At the end of a row of meter cabinets, live busbars stand out through a window in the side wall. This part covers them.

Origin: the window's middle on the wall's outer face. Seen from outside, x is to the right and y up.

- Window: 80 × 372 mm.
- Four bars, each 60 mm high, are centred at y = ±43.5 and ±130.5. They reach 34.5 mm out, within 21 mm of the middle line.
- Keep 13 mm of air between bars and bare metal.
- A sponge gasket, 124 × 438 mm, lies round the window. Spacers at the screws set it to 4 mm.
- Threads free for this part in the wall: 1/4-20 at (-22, 205) and (22, -205).
- At (±52, 204) and in one lower corner, the wall has holes for ganging cabinets. A screw or a rubber plug shuts each, and ends at most 3.5 mm out from the wall. The gasket has 11 mm holes round them.
- Inside, the part carries an insulating sheet, 44 × 330 × 1 mm, with 4.2 mm holes at (0, ±87). Closed-end rivets hold it and shut the holes.
- Reach at most 100 mm out from the wall.
- Outdoors in rain.
- 2,400 a year.

Rain must not reach live bars, so the cap is drawn in one piece and has no corner seams. DC01 is a drawing steel, 1.2 mm thick here. A blank is drawn, trimmed and pierced, then powder-coated. The press tool serves 2,400 caps a year.

The cap is 45 mm deep. On its 4 mm gasket the crown's inner face lies 47.8 mm from the wall, which is 13.3 mm beyond the bar ends.

The flange matches the gasket at 124 × 438 mm. Only two screws hold it, 410 mm apart in height, and the drawn sides keep the long edges straight between them.

The sides lean inward, from 84 × 394 mm at the root to 72 × 362 at the crown, so that the cap leaves the punch. Large radii, 13 mm round the crown and 4 at the root, let the sheet flow without tearing.

The crown stays flat over the insulating sheet and has its two 4.2 mm holes. The flange is whole over the wall's ganging holes. The screws there end 0.5 mm short of it and need no opening, and an 11 mm hole over one of them would let rain past the gasket to the screw or plug in the wall.

The part in build123d (millimetres):

```python
"""Bus cap. Z = 0 is the back of the flange, on the gasket, 4 mm out from the wall."""

from functools import cache
from build123d import *

SCREW_HOLE = 7
CAP_FLANGE, CAP_ROOT, CAP_CROWN, CAP_DEEP, CAP_T = (124, 438), (84, 394), (72, 362), 45, 1.2
LINER_HOLE = 4.2
CAP_SCREWS = [(-22, 205), (22, -205)]
BAR_PITCH = 87


def patch(xs, ys, r=0):
    """A rectangle between two pairs of limits."""
    with BuildSketch() as sketch:
        with Locations((sum(xs) / 2, sum(ys) / 2)):
            Rectangle(abs(xs[1] - xs[0]), abs(ys[1] - ys[0]))
        if r:
            fillet(sketch.vertices(), r)
    return sketch.sketch


def circles(d, points=((0, 0),)):
    with BuildSketch() as sketch:
        with Locations(*points):
            Circle(d / 2)
    return sketch.sketch


def about(size, middle=0):
    return middle - size / 2, middle + size / 2


def along(axis, sketch, limits, mode=Mode.ADD):
    """Extrudes a sketch between two limits. Along X it lies in (Y, Z), along Y in (X, Z), along Z in (X, Y)."""
    low, high = sorted(limits)
    plane = {"X": Plane.YZ.offset(low), "Y": Plane.XZ.offset(-high), "Z": Plane.XY.offset(low)}[axis]
    extrude(plane * sketch, high - low, dir=plane.z_dir, mode=mode)


def cut(axis, sketch, limits):
    along(axis, sketch, limits, Mode.SUBTRACT)


def cap_form(wall):
    """The solid under the cap's outer face, or under the face that lies a wall deeper."""
    with BuildPart() as form:
        ends = ((CAP_ROOT, CAP_T, 34), (CAP_CROWN, CAP_DEEP, 24))
        loft([Pos(0, 0, z - wall) * patch(about(w - 1.75 * wall), about(l - 1.55 * wall), r - wall) for (w, l), z, r in ends], ruled=True)
        fillet(form.edges().group_by(Axis.Z)[-1], 13 - wall)
        along("Z", patch(about(CAP_FLANGE[0] + 4 * wall), about(CAP_FLANGE[1] + 4 * wall), 5), (-2 - wall, CAP_T - wall))
        fillet(form.faces().filter_by(Plane.XY).sort_by(Axis.Z)[1].inner_wires()[0].edges(), 4 + wall)
    return form.part


LINER_RIVETS = [(0, s * BAR_PITCH) for s in (-1, 1)]


@cache
def make_bus_cap():
    """Its flange is whole over the wall's ganging holes, and keeps the rain off them."""
    with BuildPart() as cap:
        add(cap_form(0))
        add(cap_form(CAP_T), mode=Mode.SUBTRACT)
        cut("Z", circles(SCREW_HOLE, CAP_SCREWS), (0, CAP_T))
        cut("Z", circles(LINER_HOLE, LINER_RIVETS), (CAP_DEEP - CAP_T, CAP_DEEP))
    return cap.part


result = make_bus_cap()
```
